The top of a tabletop control box needs its outer face. It lies in a recess of 80.6 x 125.6 mm with corners of R14.8, 0.5 mm deep, in a flat plastic deck.

With the recess's middle as datum and x across the box, a two-digit LED display stands in an opening of 26.6 x 36.6 mm centred at x = −17, its face 0.5 mm below the recess's floor. Three touch keys, among them the power key that stops the machine, work through the deck at x = 14, y = −31, 0 and 31, by sensing a finger, so no metal may lie above them. The digits should be readable when lit and invisible when not. People press it daily and wipe it with a damp cloth. 50,000 boxes a year.

A dark, see-through film needs no opening at all: the lit digits shine through it, and when they are off the face looks plain there. With no window or key holes, a damp cloth finds only the outer edge.

Polycarbonate is tough enough to span the display's opening when someone presses there, and it doesn't disturb the touch keys. The film is 0.5 mm thick, as deep as the recess. Adhesive 0.05 mm thick lifts it only that far above the deck, too little for a fingernail to get under.

It is die-cut to 80 x 125 mm with corners of R14.5. That leaves 0.3 mm all round, so it drops in without buckling even if it is stuck down slightly off centre. It is glued to the deck. A plain panel would show nothing where the three keys are, not even the one that stops the machine. So each key has its own light sign, about 10 mm across, screen-printed on the film's face at x = 14 and y = −31, 0 and 31 before the film is cut. The power key's is the usual broken ring with a stroke. The ink is a hard-wearing, UV-cured one without metal.

The outline is the same both ways round, so the panel could be fitted the wrong way. Its middle sign would then lie over the display's opening; the signs belong on the other side.

The model, in FreeCAD:

```python
"""Panel. Dead-front film: dark until the digits light behind it."""

import math
import FreeCAD as App
import Part
from FreeCAD import Vector

DRAFT = 1  # degrees, the usual draft
BOX_W = 85
BOX_L = 130
BOX_R = 17
BOX_TOP = 48
SPLIT_Z = 20
RIM, PANEL_T = 2.2, 0.5
WALL_X = BOX_W / 2 + (BOX_TOP - SPLIT_Z) * math.tan(math.radians(DRAFT))


def box_outline(inset, z=SPLIT_Z):
    """The box's outline where its two shells meet, less inset all round."""
    grow = WALL_X - BOX_W / 2 - inset
    x, y, r = BOX_W / 2 + grow, BOX_L / 2 + grow, BOX_R + grow
    m = r * (1 - math.sqrt(0.5))  # from the sides to the middle of a corner's arc
    outline = [
        Part.LineSegment(Vector(-x + r, -y, z), Vector(x - r, -y, z)),
        Part.Arc(Vector(x - r, -y, z), Vector(x - m, -y + m, z), Vector(x, -y + r, z)),
        Part.LineSegment(Vector(x, -y + r, z), Vector(x, y - r, z)),
        Part.Arc(Vector(x, y - r, z), Vector(x - m, y - m, z), Vector(x - r, y, z)),
        Part.LineSegment(Vector(x - r, y, z), Vector(-x + r, y, z)),
        Part.Arc(Vector(-x + r, y, z), Vector(-x + m, y - m, z), Vector(-x, y - r, z)),
        Part.LineSegment(Vector(-x, y - r, z), Vector(-x, -y + r, z)),
        Part.Arc(Vector(-x, -y + r, z), Vector(-x + m, -y + m, z), Vector(-x + r, -y, z)),
    ]
    return Part.Face(Part.Wire([c.toShape() for c in outline]))


def panel_outline(play, z):
    return box_outline(WALL_X - BOX_W / 2 + RIM + play, z)


# The keys' signs are printed on the top face, at x = 14 and y = -31, 0 and 31
panel = panel_outline(0.3, 0).extrude(Vector(0, 0, PANEL_T))

result = panel
Part.show(result)
```
